The rear shell of a laboratory instrument closes its electronics bay and carries the cover's hinge. Datum: x from the left face, y back from the front plane, z up from the bench (mm).

- Stands on a pan's rim at z 63, which ends at x 580 and y 388, and on the right reaches forward to y -12. Screws come from below at (8, 256), (8, 378), (570, 378), (570, 170), (570, -2), (447.5, -2).
- Hinge leaf on plane y 250, 400 long; screws at z 376, x 32, 122, 212, 302, 392.
- The opened cover lies on it at z 281.
- The closed cover stands in front, with its right face at x 436. Below z 282 it ends at y 245; its back is open from x 4 to 432, up to z 387, round the hinge's support.
- Inside: power supply, x 398 to 558, y 278 to 310, up to z 248; cooling fan, x 472 to 532, y 212 to 272, up to z 86. Cables and a floor plate run forward to y 206, the plate below the rim at z 56 to 58.
- Rear panel, outer face y 383, x 16 to 430, screwed at z 268.5, x 40, 225, 410; it stays reachable.
- Trays and their open doors pass above at x 437 to 575, y 48 to 162, from z 98.
- A loose plate adapter, 4 thick, lies under them at x 450 to 578, y -6 to 80, and is lifted by its edge.
- A restraining cord pulls 150 N leftwards at x 400, z 305, y 233.
- Wiped with ethanol; 150 a year.

At 150 a year a steel mould for a shell this size doesn't pay, so it is cast in polyurethane over a core and painted. Walls are 4 mm, with outer rounds of 6 and 8 mm.

The roof lies at z 281, where the opened cover comes to rest. On the right a shelf at z 77 stays well under the trays, and a tower behind them rises to z 260, which leaves 8 mm over the supply.

A bulkhead carries the hinge up to z 383. There it is 12 mm thick, so the screws get 10 mm deep holes. Below it is open for the cables; slides form these openings. The floor plate passes under the shell's lower edge. The cord's screw goes into a 24 mm boss, backed by a pad 50 mm wide that spreads the pull into the bulkhead.

The rear wall is open from x 24 to 422, so the panel's fittings can be reached. Six 13 mm bosses take the screws from the pan.

The part in build123d (millimetres):

```python
"""Housing."""

from build123d import *

CUT = Mode.SUBTRACT
X, Y, Z = (1, 0, 0), (0, 1, 0), (0, 0, 1)
WALL, ROUND = 4, 6
WIDTH, BACK, TOP = 580, 388, 489
SEAM_Z = 63
SHELF_Z = 77
COVER_D = 250
FIELD_X = (124, 436)
FIELD_Y = -12
SHELF_X, RECESS_X, RECESS_Y = 437.5, 483, (25, 185)
TOWER_X, TOWER_Y, TOWER_Z = 568, (200, 320), 260
HINGE_Z = 385
HINGE_X = 212
HINGE_HOLES, HINGE_LAND = {-1: (-180, -90, 0, 90, 180), 1: (-135, -45, 45, 135)}, 9
REAR_Z = 2 * HINGE_Z - TOP  # the open cover lies upside down on the rear housing
HOUSING_SCREWS = [(8, 256), (8, 378), (570, 378), (570, 170), (570, -2), (447.5, -2)]
SHEET = 2
STAY_TAB = (400, 305)
STAY_Y = 233
PANEL_Y = 381
REAR_TOP_SCREWS = [(x, 268.5) for x in (40, 225, 410)]


def sketch_plane(axis, at):
    return {X: Plane.YZ.offset(at), Y: Plane.XZ.offset(-at), Z: Plane.XY.offset(at)}[axis]


def prism(axis, a, b, outline, mode=Mode.ADD):
    """Extrudes an outline of (u, v) or (u, v, corner radius) from a to b. Along X it lies in y, z; along Y in x, z."""
    with BuildSketch(sketch_plane(axis, a)) as face:
        Polygon(*[p[:2] for p in outline], align=None)
        for u, v, r in (p for p in outline if len(p) == 3 and p[2]):
            fillet(face.vertices().sort_by_distance((u, v, 0))[0], r)
    extrude(face.sketch, b - a, dir=axis, mode=mode)


def slabs(axis, a, b, places, w, h, r=0, mode=Mode.ADD):
    """Extrudes a rectangle at each place."""
    with BuildSketch(sketch_plane(axis, a)) as face:
        with Locations(*places):
            RectangleRounded(w, h, r) if r else Rectangle(w, h)
    extrude(face.sketch, b - a, dir=axis, mode=mode)


def rounds(axis, a, b, places, d, mode=Mode.ADD):
    """Extrudes a circle at each place."""
    with BuildSketch(sketch_plane(axis, a)) as face:
        with Locations(*places):
            Circle(d / 2)
    extrude(face.sketch, b - a, dir=axis, mode=mode)


def holes(axis, a, b, places, d):
    rounds(axis, a, b, places, d, CUT)


def block(x, y, z, mode=Mode.ADD, r=0):
    """A box between limits; r rounds its upright and top edges."""
    box = Solid.make_box(x[1] - x[0], y[1] - y[0], z[1] - z[0], Plane((x[0], y[0], z[0])))
    add(box.fillet(r, box.edges().sort_by(Axis.Z)[4:]) if r else box, mode=mode)


w, front, right = WALL, COVER_D - WALL, FIELD_X[1]
with BuildPart() as housing:
    block((0, right), (front - 10, BACK), (SEAM_Z, REAR_Z), r=ROUND)
    block((0, right), (front - 10, front), (SEAM_Z, REAR_Z), CUT)
    block((SHELF_X, WIDTH), (FIELD_Y, BACK), (SEAM_Z, SHELF_Z), r=ROUND)
    block((SHELF_X, TOWER_X), TOWER_Y, (SEAM_Z, TOWER_Z), r=ROUND + 2)
    block((right - 10, SHELF_X + 10), (front, TOWER_Y[1]), (SEAM_Z, TOWER_Z))
    block((right - 10, SHELF_X + 10), (front, BACK), (SEAM_Z, SHELF_Z))
    block((w, right - w), (COVER_D, BACK - w), (SEAM_Z, REAR_Z - w), CUT, 2)
    block((SHELF_X + w, WIDTH - w), (FIELD_Y + w, BACK - w), (SEAM_Z, SHELF_Z - w), CUT, 2)
    block((SHELF_X + w, TOWER_X - w), (TOWER_Y[0] + w, TOWER_Y[1] - w), (SEAM_Z, TOWER_Z - w), CUT, 4)
    block((right - 10, SHELF_X + 10), (COVER_D, TOWER_Y[1] - w), (SEAM_Z, TOWER_Z - w), CUT)
    # The shelf's shallow recess under the trays, where a finger gets under the adapter
    block((SHELF_X + 1, RECESS_X + w), (RECESS_Y[0] - w, RECESS_Y[1] + w), (SHELF_Z - w - 2.5, SHELF_Z - w))
    block((SHELF_X, RECESS_X), RECESS_Y, (SHELF_Z - 2.5, SHELF_Z), CUT)
    # Bulkhead with the hinge's land and the tab for the stay
    block((w + 1, right - w - 1), (front, COVER_D), (REAR_Z - w, HINGE_Z - 2))
    block((w + 1, right - w - 1), (COVER_D - 12, front), (HINGE_Z - 16, HINGE_Z - 2))
    holes(Y, COVER_D - 10, COVER_D, [(HINGE_X + x, HINGE_Z - HINGE_LAND) for x in HINGE_HOLES[-1]], 2.4)
    rounds(Y, STAY_Y + 2, front, [STAY_TAB], 24)
    block((STAY_TAB[0] - 25, STAY_TAB[0] + 25), (COVER_D, COVER_D + w), (REAR_Z, HINGE_Z - 25))
    holes(Y, STAY_Y + 2, COVER_D + 2, [STAY_TAB], 4.5)
    prism(Y, front, COVER_D, [(20, SEAM_Z), (right - 10, SEAM_Z), (right - 10, 270, 6), (150, 270, 6), (150, 258), (20, 258, 6)], CUT)
    prism(Y, BACK - w, BACK, [(24, SEAM_Z), (422, SEAM_Z), (422, 262, 6), (24, 262, 6)], CUT)  # for the rear panel
    slabs(Z, 262, REAR_Z - w, [(x, PANEL_Y + SHEET + 1) for x, _ in REAR_TOP_SCREWS], 12, 2)
    holes(Y, PANEL_Y, BACK, REAR_TOP_SCREWS, 3.6)
    rounds(Z, SEAM_Z, REAR_Z - w, HOUSING_SCREWS[:2], 13)
    rounds(Z, SEAM_Z, SHELF_Z - w, HOUSING_SCREWS[2:], 13)
    holes(Z, SEAM_Z, SEAM_Z + 11, HOUSING_SCREWS, 3.5)

result = housing.part
```
